Two people lift a portable air conditioner by a folding handle on each side. The side panel is too thin to hold one, so this part takes the left handle's load to an inner wall.

Positions: x from the cabinet's middle (left is negative), y back from its front, z up from the floor.

- Side panel: 1 mm, inner face at x = -261.
- Inner wall: 1 mm, front face at y = 300. It has a notch against the side panel, 7 mm deep, from z = 592 to 652, and can be drilled to suit.
- The handle's four M5 screws come through the panel at (y, z) = (276.5, 638), (361.5, 638), (285.5, 605.5) and (352.5, 605.5). Nobody can hold a nut behind them.
- The grip pulls up with 470 N at x = -322.
- Occasional condensation.
- 600 a year.

The load is 470 N, well outside the panel, so the bracket must resist turning as well as lift. I laser cut it from 3 mm S235, fold it and zinc plate it against condensation.

A tongue 58 mm high lies on the side panel and runs back through the notch to y = 371, so that it reaches all four handle screws. Its 6.4 mm holes take pressed-in M5 nuts, which need no spanner.

Two ears, 34 × 38 mm, fold against the wall's front face. Their bolts are at x = -239, 102 mm apart in height. The turning load is 470 × 83 / 102 = 382 N a bolt; with half the lift it is 449 N, or 90 MPa of bearing on the 1 mm wall. Gaps of 3 mm part the ears from the tongue, so that they can be folded. The 23 mm necks left beside those gaps work hardest, and need a proof load.

The model, in CadQuery:

```python
"""Left handle bracket."""

import cadquery as cq

WIDTH = 526
T = 1
OUT = WIDTH / 2
INSIDE = OUT - 2 * T  # inner face of a side panel
DIVIDER_Y = 300
HANDLE_AT = (319, 620)
HANDLE_HOLES = [(-42.5, 18), (42.5, 18), (-33.5, -14.5), (33.5, -14.5)]
BRACKET_T, BRACKET_Y, BRACKET_TONGUE, BRACKET_EAR, BRACKET_BOLT = 3, (268, 371), 58, (34, 38), (22, 51)  # behind each handle
M5_CLEAR = 5.5
CLINCH_HOLE = 6.4

BRACKET_Z = HANDLE_AT[1] + 2
BOLT_ZS = (BRACKET_Z - BRACKET_BOLT[1], BRACKET_Z + BRACKET_BOLT[1])

(front, rear), (ear_l, ear_h), t = BRACKET_Y, BRACKET_EAR, BRACKET_T
step = DIVIDER_Y - 3 * t
low, high = BRACKET_Z - BRACKET_TONGUE / 2, BRACKET_Z + BRACKET_TONGUE / 2

# Plate against the side panel, with its tongue and the handle's holes
bracket = (
    cq.Workplane("YZ", origin=(-INSIDE, 0, 0))
    .polyline([
        (front, BOLT_ZS[0]), (step, BOLT_ZS[0]), (step, low), (rear, low),
        (rear, high), (step, high), (step, BOLT_ZS[1]), (front, BOLT_ZS[1]),
    ])
    .close()
    .extrude(t)
    .pushPoints([(HANDLE_AT[0] - y, HANDLE_AT[1] + z) for y, z in HANDLE_HOLES])
    .circle(CLINCH_HOLE / 2)
    .cutThruAll()
)

# Bent ears, with radius t inside the bend and 2 * t outside
for z in BOLT_ZS:
    ear = (
        cq.Workplane("XY", origin=(-INSIDE, DIVIDER_Y, z - ear_h / 2))
        .moveTo(0, front - DIVIDER_Y)
        .lineTo(0, -2 * t)
        .radiusArc((2 * t, 0), 2 * t)
        .lineTo(ear_l, 0)
        .lineTo(ear_l, -t)
        .lineTo(2 * t, -t)
        .radiusArc((t, -2 * t), -t)
        .lineTo(t, front - DIVIDER_Y)
        .close()
        .extrude(ear_h)
    )
    bracket = bracket.union(ear)

# Bolt holes through the ears
bolts = (
    cq.Workplane("XZ", origin=(0, DIVIDER_Y + t, 0))
    .pushPoints([(BRACKET_BOLT[0] - INSIDE, z) for z in BOLT_ZS])
    .circle(M5_CLEAR / 2)
    .extrude(3 * t)
)

result = bracket.cut(bolts)
```
